A drone's rotor arm folds down at a joint. This is the half on the body's side. Distances are from the joint's face and the arm tube's axis.

- Arm tube: 40 mm outside, 1 mm wall, with a level 4.2 mm hole through both sides, 32 mm from its end. It must neither turn nor slip, and a cable passes through it.
- Outer half: a flat flange 50 mm wide. Its cheeks, 26 mm apart inside, carry an M5 pivot 4.5 mm beyond the face and 30 mm below the axis. A 1 mm friction washer goes on each side.
- Latch: a 6 mm round nose, 34 mm wide, comes in from behind to 12 mm behind the face and 29.5 mm above the axis. It pulls with 0.7 kN against a 3 mm rubber pad, squeezed by 1 mm.
- Lift: up to 68 N m, closing the joint.
- Outdoors, wet with spray.
- 1,800 a year.

Lift presses the faces together, so I give the part a flange 9 mm thick and 50 mm wide, and a sleeve 66 mm long for the tube. It is milled from 6061-T6 and anodised; a casting would still need its seats machined.

The sleeve is slit underneath, and two M3 screws through ears pinch it on the tube. Holes on both sides, 36 mm from the face, take screws that lock the tube. A 4 mm shoulder stops the tube and leaves a 38 mm way for the cable.

The pivot lug is 24 mm wide, which leaves room for both washers. With the faces bearing about 60 mm above the pivot, lift pulls it with 68 / 0.06 = 1.1 kN. The lug is weakest at its root, where 6 mm of metal remains over the 24 mm width. Pull and bending there give at most 1,100 / 144 + 1,100 x 2.5 / 144 = 27 MPa.

Above the flange a catch holds the pad and a 6.2 mm high slot for the nose. Its floor runs 1 mm further back than its roof and guides the nose in.

The part in CadQuery (millimetres):

```python
"""Inner hinge."""

import math
import cadquery as cq

TUBE_SEAT = 40.1
CLEAR = {3: 3.4, 4: 4.5, 5: 5.5}
LEAD_IN = 0.5
FLANGE_T, FLANGE_W, FLANGE_TOP, FLANGE_BOTTOM, FLANGE_CORNER = 9, 50, 25, -24.5, 4
SLEEVE_D, SLEEVE_L, THROAT_D, TUBE_STOP = 44, 66, 38, 4
EARS_X, EAR_Z, EAR_R, EAR_W, EAR_BLEND, EAR_ROOT = (30, 58), -28.5, 4.5, 12, 6.5, 3
SLIT_W, SAW_D, SAW_Z, SAW_END = 1.5, 40, -38, 24
LOCK_X, LOCK_HOLE = 36, 4.2
PIVOT, PIVOT_HOLE, KNUCKLE_R = (4.5, -30), 5.1, 4.5
LUG_OUT = 12
NOTCH_W, NOTCH_TOP, NOTCH_DEPTH = 3.5, 22, 3
NOSE = (-12, 29.5)
NOSE_R = 3
LIP_W, LIP_TOP, LIP_FOOT, CRADLE_END, SLOT_H = 34, 35, 22.3, -13, 6.2
SEAT_T = 3
SEAT_SQUEEZE = 1
SLOT_BACK = NOSE[0] + NOSE_R + SEAT_T - SEAT_SQUEEZE


def outline(corners, plane="XY", offset=0):
    """A closed wire through corners (x, y) or (x, y, radius)."""
    points, turns = [cq.Vector(*c[:2]) for c in corners], []
    for k, c in enumerate(corners):
        p, r = points[k], c[2] if len(c) > 2 else 0
        if not r:
            turns.append((p,))
            continue
        a, b = (points[k - 1] - p).normalized(), (points[(k + 1) % len(points)] - p).normalized()
        half = a.getAngle(b) / 2
        reach = r / math.tan(half)
        turns.append((p + a * reach, p + (a + b).normalized() * (r / math.sin(half) - r), p + b * reach))
    here = turns[0][-1]
    wire = cq.Workplane(plane).workplane(offset=offset).moveTo(here.x, here.y)
    for there in turns[1:] + turns[:1]:
        if (there[0] - here).Length > 1e-6:
            wire = wire.lineTo(there[0].x, there[0].y)
        if len(there) > 1:
            wire = wire.threePointArc(there[1], there[2])
        here = there[-1]
    return wire.close()


def both_sides(half):
    """An outline from its right half."""
    return half + [(-c[0], *c[1:]) for c in reversed(half) if c[0]]


def turned_x(profile):
    """Revolves corners (x, radius) about x."""
    return outline(profile).revolve(360, (0, 0, 0), (1, 0, 0))


def sleeve(way):
    """What both hinge halves share: flange, slit sleeve, pinch ears and lock holes. way: 1 outward, -1 inward."""
    r, w, c = SLEEVE_D / 2, FLANGE_W / 2, FLANGE_CORNER
    ear = EAR_W / 2
    # centre of the blend between ear and sleeve, and where it meets the sleeve
    blend_y = ear + EAR_BLEND
    blend_z = -math.sqrt((r + EAR_BLEND) ** 2 - blend_y**2)
    meet_y, meet_z = (v * r / (r + EAR_BLEND) for v in (blend_y, blend_z))
    section = (
        cq.Workplane("YZ")
        .moveTo(ear, EAR_Z - r)
        .lineTo(ear, blend_z)
        .tangentArcPoint((meet_y, meet_z), relative=False)
        .threePointArc((0, r), (-meet_y, meet_z))
        .tangentArcPoint((-ear, blend_z), relative=False)
        .lineTo(-ear, EAR_Z - r)
        .close()
    )
    ears = [p for x in EARS_X for p in ((x - EAR_R, -r, EAR_ROOT), (x - EAR_R, EAR_Z - EAR_R, EAR_R), (x + EAR_R, EAR_Z - EAR_R, EAR_R), (x + EAR_R, -r, EAR_ROOT))]
    side = [(way * p[0], *p[1:]) for p in [(0, FLANGE_BOTTOM), (FLANGE_T, FLANGE_BOTTOM), (FLANGE_T, -r, -r - FLANGE_BOTTOM), *ears, (SLEEVE_L, -r), (SLEEVE_L, w), (0, w)]]
    flange = both_sides([(w, FLANGE_BOTTOM), (w, FLANGE_TOP - c), (w - c, FLANGE_TOP)])
    seat = TUBE_SEAT / 2
    inside = [(way * x, y) for x, y in [(0, 0), (0, THROAT_D / 2 + LEAD_IN), (LEAD_IN, THROAT_D / 2), (TUBE_STOP, THROAT_D / 2), (TUBE_STOP, seat), (SLEEVE_L - LEAD_IN, seat), (SLEEVE_L, seat + LEAD_IN), (SLEEVE_L, 0)]]
    slit = (
        cq.Workplane("XZ")
        .pushPoints([(way * (SAW_END + SLEEVE_L / 2), SAW_Z)])
        .slot2D(SLEEVE_L + SAW_D, SAW_D)
        .extrude(SLIT_W / 2, both=True)
    )
    screws = cq.Workplane("XZ").pushPoints([(way * x, EAR_Z) for x in EARS_X])
    lock = cq.Workplane("XZ").pushPoints([(way * LOCK_X, 0)]).circle(LOCK_HOLE / 2).extrude(w, both=True)
    notch = both_sides([(NOTCH_W / 2, 0), (NOTCH_W / 2, NOTCH_TOP, 1.6)])
    return (
        section.extrude(way * SLEEVE_L)
        .intersect(outline(side, "XZ").extrude(w, both=True))
        .union(outline(flange, "YZ").extrude(way * FLANGE_T))
        .cut(turned_x(inside))
        .cut(slit)
        .cut(screws.circle(CLEAR[3] / 2).extrude(w, combine=False))
        .cut(screws.circle(3 / 2).extrude(-w, combine=False))
        .cut(lock)
        .cut(outline(notch, "YZ").extrude(way * NOTCH_DEPTH))
    )


(x, z), k, lip, floor = PIVOT, KNUCKLE_R, NOSE[1] + SLOT_H / 2, NOSE[1] - SLOT_H / 2
catch = [(0, FLANGE_TOP), (0, LIP_TOP, 3), (NOSE[0], LIP_TOP, 1.4), (NOSE[0], lip, 0.8), (SLOT_BACK, lip), (SLOT_BACK, floor), (CRADLE_END, floor, 0.5), (CRADLE_END, 21), (-TUBE_STOP, 21), (-TUBE_STOP, FLANGE_TOP)]
cradle = both_sides([(20.9, 6.5), (LIP_W / 2, LIP_FOOT)])
tube = cq.Workplane("YZ").workplane(offset=-TUBE_STOP).circle(TUBE_SEAT / 2).extrude(2 * NOSE[0] + TUBE_STOP)
lug = [(-FLANGE_T, FLANGE_BOTTOM), (0, z - k, 6), (x + k, z - k, k), (x + k, z + k, k), (0, z + k), (0, FLANGE_BOTTOM)]
pivot = cq.Workplane("XZ").pushPoints([PIVOT]).circle(PIVOT_HOLE / 2).extrude(FLANGE_W, both=True)

result = (
    sleeve(-1)
    .union(outline(catch, "XZ").extrude(LIP_W / 2, both=True))
    .union(outline(cradle, "YZ", CRADLE_END).extrude(-FLANGE_T - CRADLE_END))
    .cut(tube)
    .union(outline(lug, "XZ").extrude(LUG_OUT, both=True))
    .cut(pivot)
)
```
